- Closes the housing of an ankle bearing that is held by retaining compound. It must not press on the bearing, but must catch it if the bond lets go.
- Datum: the housing's outer face, 42 mm across.
- The bearing's outer ring, 28 mm across, lies 1.5 mm below that face in a 28.02 mm bore.
- Inside it turn the inner ring, 17 mm across, and on top a 15 mm disc that stands 0.5 mm above the face. The disc's M3 screw head, 5.5 mm across, reaches 3.5 mm.
- That screw should stay within reach of a key.
- Six M3 threads, 6 mm deep, on a 35 mm circle.
- Indoors; 80 a year.

The cover has to be near the outer ring without touching it. A spigot 1.2 mm long ends 0.3 mm above the ring. The bond sets without load, and if it ever fails the bearing moves only that far.

The spigot is 27.9 mm across, which centres the cover in the bore. Inside, it is relieved to 24 mm, so only a narrow rim faces the outer ring and nothing touches the inner one. A 16.5 mm hole clears the turning disc by 0.75 mm all round and lets a key reach its screw.

The flange matches the housing's 42 mm and is 3 mm thick. M3 × 8 screws then have 5 mm in the thread. All of this is round apart from the six holes, so the piece is turned from 6061-T6 bar and drilled.

The part in CadQuery (millimetres):

```python
"""Ankle cover."""

import cadquery as cq

CLEAR = {3: 3.4, 4: 4.5, 5: 5.5, 6: 6.6}
LEAD = 0.4  # chamfer on the spigot's end and the flange's outer edge
FLOAT = 0.3  # room on each side of a bonded outer ring, in which it finds its place
RING_SCREWS = 6
CAP_D, CAP_T, CAP_SPIGOT, CAP_PCD, CAP_HOLE, CAP_RELIEF = 42, 3, 1.5, 35, 16.5, 24
CAP_SPIGOT_D = 27.9

spigot = CAP_SPIGOT - FLOAT

cap = (
    cq.Workplane("XY")
    .circle(CAP_D / 2)
    .extrude(CAP_T)
    .union(cq.Workplane("XY").circle(CAP_SPIGOT_D / 2).extrude(-spigot))
    .faces("<Z or >Z")
    .edges()
    .chamfer(LEAD)
)
cap = cap.faces(">Z").workplane(origin=(0, 0, 0)).hole(CAP_HOLE)
cap = cap.cut(cq.Workplane("XY").circle(CAP_RELIEF / 2).extrude(-spigot))
cap = (
    cap.faces(">Z")
    .workplane(origin=(0, 0, 0))
    .polarArray(CAP_PCD / 2, 0, 360, RING_SCREWS)
    .hole(CLEAR[3])
)

result = cap
```
